Falling parts and chips must be kept off the screw of a linear actuator while its slider travels underneath. 400 covers are needed a year.

Datum: rail's far end x = 0, drive end x = 970; centre y = 0; machine bed z = 0 (mm).

- Supports: flat tops at z 56, from x −14 to 0 and from 970 to 1,002.
- Tapped M4 holes at x −7 and 980, y ±10.5; the screw heads are 2.2 high.
- The slider straddles the cover. Its channel is 38 wide with its floor at z 47.5.
- A table passes over everything at z 60.
- Nothing can support the cover between its ends.
- Its weight counts toward a shipping limit.

The cover spans 970 mm in a slot 12.5 high, so stiffness decides. A flat aluminium strip 1.5 thick would sag 5 to 24 mm, depending on how firmly its ends are held, and has only 8.5 of room over the slider. A hollow section 35 × 8 with 1.5 walls sags 0.45. An extrusion gives that section along the whole length, and only its ends need milling.

It hangs from z 57.5 down to 49.5. That leaves 2 mm over the channel's floor and 1.5 at each side.

At the ends the section is cut away except for its top wall, which goes on as a tab 1.5 thick onto the supports. The screw heads then end at z 59.7, just below the table. A full-depth section on top of the supports would stand at z 64. The tabs are free for 6 mm before the hollow part begins, so they can flex. Slots 6.5 long take up differences in length.

The model, in OpenSCAD:

```openscad
// Top cover. A flat hollow extrusion that passes between the slider's ridges; at each end only its top wall goes on, as a tab. z = 0 lies on the end pieces.

$fn = 96;
eps = 0.01;

CLEAR_4 = 4.5;  // clearance holes
RAIL_L = 970;
PLATE_T = 14;
COVER_HOLES = 21;
BLOCK_COVER_X = 10;
COVER_T = 1.5;
COVER_W = 35;
COVER_H = 8;
COVER_R = 2;
COVER_SLOT = 6.5;
COVER_CORNER = 2;
COVER_GAP = 6;  // the tabs are free for this length, and spring back if a hand presses the cover onto the screw
COVER_X = [1 - PLATE_T, RAIL_L + BLOCK_COVER_X + 6];
SIDES = [1, -1];

COVER_SCREWS = [for (x = [-PLATE_T / 2, RAIL_L + BLOCK_COVER_X], s = SIDES) [x, s * COVER_HOLES / 2]];

module rounded_rectangle(w, h, r) {
    offset(r = r)
        square([w - 2 * r, h - 2 * r], center = true);
}

module slot(l, d) {
    hull()
        for (s = SIDES)
            translate([s * (l - d) / 2, 0])
                circle(d = d);
}

module cover_section() {
    translate([0, COVER_T - COVER_H / 2])
        difference() {
            rounded_rectangle(COVER_W, COVER_H, COVER_R);
            rounded_rectangle(COVER_W - 2 * COVER_T, COVER_H - 2 * COVER_T, COVER_R - COVER_T);
        }
}

module cover() {
    difference() {
        intersection() {
            translate([COVER_X[0] - eps, 0, 0])
                rotate([90, 0, 90])
                    linear_extrude(COVER_X[1] - COVER_X[0] + 2 * eps)
                        cover_section();
            translate([(COVER_X[0] + COVER_X[1]) / 2, 0, -COVER_H])
                linear_extrude(2 * COVER_H)
                    rounded_rectangle(COVER_X[1] - COVER_X[0], COVER_W, COVER_CORNER);
        }

        // only the top wall goes on at the ends
        translate([RAIL_L / 2, 0, -COVER_H])
            linear_extrude(COVER_H)
                difference() {
                    square([2 * RAIL_L, 2 * COVER_W], center = true);
                    square([RAIL_L - 2 * COVER_GAP, 3 * COVER_W], center = true);
                }

        // screw slots
        for (p = COVER_SCREWS)
            translate([p[0], p[1], -eps])
                linear_extrude(COVER_T + 2 * eps)
                    slot(COVER_SLOT, CLEAR_4);
    }
}

cover();
```
